The outer half of a manipulator's forearm has to run out level and then turn down to the tool. Take the elbow's axis as x = 0 and the forearm's centreline as z = 0.

The inner half is a 100 mm square box that ends in a plate 15 mm thick, from x = 775 to 790. Your part is welded into a hole in that plate, cut to suit. At the far end it stands on a horizontal tool flange, 150 mm in diameter, whose upper face is at x = 2,000, z = −670.

An air conduit, 18 mm thick, follows the underside and the inner side of the bend in three clips, each held by one M3 screw.

Tool and payload bend the part by about 1 kN m at the plate. Every kilogram out here has to be balanced and pushed by hand. Number needed: 300 a year.

One bent tube does the whole job without a joint at the corner. I use S355 tube, 80 mm outside with a 3 mm wall: 1 kN m / 13,470 mm³ = 74 MPa at the plate.

The tube turns down in two bends of 45° with a sloping piece between them; the centrelines of the straight pieces meet at x = 1,630 and 2,000, and the first bend starts at x = 1,531. Compared with one square bend of the same radius, this saves about 130 mm of tube, or 0.8 kg, at the arm's far end. It also leads the conduit round gently.

The bend radius is 240 mm, three diameters, and a mandrel keeps the thin wall from flattening. At least 200 mm stays straight beside each bend for the bender's clamp.

The tube starts at x = 765, so it passes right through the plate and 10 mm beyond. Three M3 threads in the wall take the clips.

The part in CadQuery (millimetres):

```python
"""Forearm tube."""

from math import radians, sqrt, tan
import cadquery as cq

REACH, DROP = 2000, 680
BOX_END = 775
TUBE_D, TUBE_WALL, TUBE_R, TUBE_IN, TUBE_SLANT = 80, 3, 240, 10, 370
TOOL_FLANGE_T = 10
TUBE_CLIP_X = 1410
TUBE_CLIP_Z = -523
TUBE_HOLE_D = 3
X = cq.Vector(1, 0, 0)
Z = cq.Vector(0, 0, 1)

TUBE_CLIPS = [
    (cq.Vector(TUBE_CLIP_X, 0, 0), -Z),
    (cq.Vector(REACH - TUBE_SLANT / 2, 0, -TUBE_SLANT / 2), (-X - Z).normalized()),
    (cq.Vector(REACH, 0, TUBE_CLIP_Z), -X),
]

# Two equal 45 degree bends: tangent length, and its share along x and z on the slant
tangent = TUBE_R * tan(radians(22.5))
slant = tangent / sqrt(2)

path = (
    cq.Workplane("XZ")
    .moveTo(BOX_END - TUBE_IN, 0)
    .lineTo(REACH - TUBE_SLANT - tangent, 0)
    .tangentArcPoint((REACH - TUBE_SLANT + slant, -slant), relative=False)
    .lineTo(REACH - slant, -TUBE_SLANT + slant)
    .tangentArcPoint((REACH, -TUBE_SLANT - tangent), relative=False)
    .lineTo(REACH, TOOL_FLANGE_T - DROP)
)

part = (
    cq.Workplane("YZ", origin=(BOX_END - TUBE_IN, 0, 0))
    .circle(TUBE_D / 2)
    .circle(TUBE_D / 2 - TUBE_WALL)
    .sweep(path)
)

# Clip holes, through the near wall only
for centre, way in TUBE_CLIPS:
    mouth = cq.Plane(origin=centre + way * (TUBE_D / 2 + 0.5), xDir=(0, 1, 0), normal=-way)
    part = part.cut(cq.Workplane(mouth).circle(TUBE_HOLE_D / 2).extrude(TUBE_WALL + 1.3))

result = part
```
